Eight of these are needed a year, one for each idler wheel in a rover's crawlers. The idler turns on a fixed 12 mm axle, and this piece keeps it from coming off the end. The axle ends 0.1 mm beyond the outer bearing's face and has an M6 thread in its end for a cap screw with a 10 mm head. The bearing is 28 mm outside, its inner ring is 17.1 mm across, and the idler's hub around it, 58 mm across, ends flush with it and turns. Steering can push the idler outward with about 170 N. The wheel runs in loose sand, which should be kept off the bearing's seal.

The cap must stop the bearing's inner ring, shield its seal and touch nothing that turns. It is a plain disc turned from 6061, with a 6.6 mm hole for the screw.

A boss 16 mm across and 0.6 mm high seats on the axle's end. It overlaps the inner ring, which has 0.1 mm of play before it meets the boss, but stays inside that ring's 17.1 mm and so off the seal.

The disc is 34 mm across and covers the whole 28 mm bearing. The boss and the axle's extra 0.1 mm hold it 0.7 mm off the turning hub, a narrow gap for sand to enter. It is 3 mm thick, ample for 170 N that acts so close to the screw, and its outer edge is chamfered 1 mm.

The part in build123d (millimetres):

```python
"""Idler cap."""

from build123d import *

CLEAR = {2.5: 2.9, 3: 3.4, 4: 4.5, 5: 5.5, 6: 6.6, 8: 9}  # ISO 273 medium
IDLER_CAP_T = 3.6


def turned(*corners):
    """Half section of a turned piece through (diameter, z) corners; a third number chamfers that corner."""
    points = []
    for k, (d, z, *edge) in enumerate(corners):
        here = Vector(d / 2, z)
        near = [Vector(c[0] / 2, c[1]) for c in (corners[k - 1], corners[(k + 1) % len(corners)])]
        points += [here + (other - here).normalized() * edge[0] for other in near] if edge else [here]
    with BuildSketch(Plane.XZ) as section:
        with BuildLine():
            Polyline(*points, close=True)
        make_face()
    return section.sketch


with BuildPart() as cap:
    revolve(turned((CLEAR[6], 0), (16, 0), (16, 0.6), (34, 0.6, 0.3), (34, IDLER_CAP_T, 1), (CLEAR[6], IDLER_CAP_T)), Axis.Z)

result = cap.part
```
